- 400 a year, for the screw end of a small linear slide.
- The part closes a bearing housing and clamps the outer rings of two bearings, which carry 250 N of thrust.
- Datum: z 0 is the housing's outer face, z outward, on the screw's axis.
- Housing: 22 mm bore; outside 40 round with four flats 31 apart; four M3 screws on a 23 square pass through cap and housing, which shift together by 0.25 on the end plate.
- The outer ring's face is at z −2 and may be pressed outside diameter 18.5. A shim, 0.1 to 0.7 thick and 0.3 as a rule, goes between.
- A locknut 16 across turns on the axis from z 1 outward.
- A belt runs past from z 9.5.

The cap has to stop on the housing and press the rings at the same moment. I give it a spigot 1.7 mm long; with the usual 0.3 shim that fills the 2 mm down to the ring. The shim takes up the tolerances, so the spigot needs no fitting.

Spigot and clamping rim are turned in one chucking from 6061, which keeps their faces parallel. The spigot is 21.94 mm, a slip fit in the 22 bore. Its 19 mm hole keeps pressure on the outer ring and gives the turning locknut 1.5 mm all round. The end face, less its edge break, is 74 mm², so 250 N makes 3.4 N/mm².

The rim is 2.5 mm thick and 40 mm round. With M3 cap heads on it the stack ends at z 5.5, 4 mm short of the belt. Its holes are 3.6 mm, which gives the M3 screws room for the 0.25 mm shift.

CAD program (FreeCAD, mm):

```python
"""Bearing cap."""

import FreeCAD as App
import Part
from FreeCAD import Vector

HOUSING_HOLES = 23
BEARING_D = 22
LIP_D = 19
FLOAT_HOLE = 3.6  # for M3: the housing and this cap shift together by 0.25 each way before the screws are tightened
FLANGE_D = 40
CAP_T, CAP_SPIGOT_L = 2.5, 1.7
EDGE = 0.3
SLIP = 0.03


def turned(*corners):
    """Revolves an outline of (diameter, z) corners about z."""
    points = [Vector(d / 2, 0, z) for d, z in corners]
    outline = Part.Face(Part.makePolygon(points + points[:1]))
    return outline.revolve(Vector(0, 0, 0), Vector(0, 0, 1), 360)


CAP_OUTSIDE = [(BEARING_D - 2 * SLIP - 2 * EDGE, -CAP_SPIGOT_L), (BEARING_D - 2 * SLIP, EDGE - CAP_SPIGOT_L), (BEARING_D - 2 * SLIP, 0),
               (FLANGE_D - 2 * EDGE, 0), (FLANGE_D, EDGE), (FLANGE_D, CAP_T - EDGE), (FLANGE_D - 2 * EDGE, CAP_T)]
CAP_INSIDE = [(LIP_D, CAP_T), (LIP_D, -CAP_SPIGOT_L)]

# It seats on the housing, and its spigot clamps the outer rings through the shim
cap = turned(*CAP_OUTSIDE, *CAP_INSIDE)
holes = [Part.makeCylinder(FLOAT_HOLE / 2, CAP_T + 2, Vector(x, y, -1))
         for x in (-HOUSING_HOLES / 2, HOUSING_HOLES / 2)
         for y in (-HOUSING_HOLES / 2, HOUSING_HOLES / 2)]
cap = cap.cut(holes)

result = cap
Part.show(result)
```
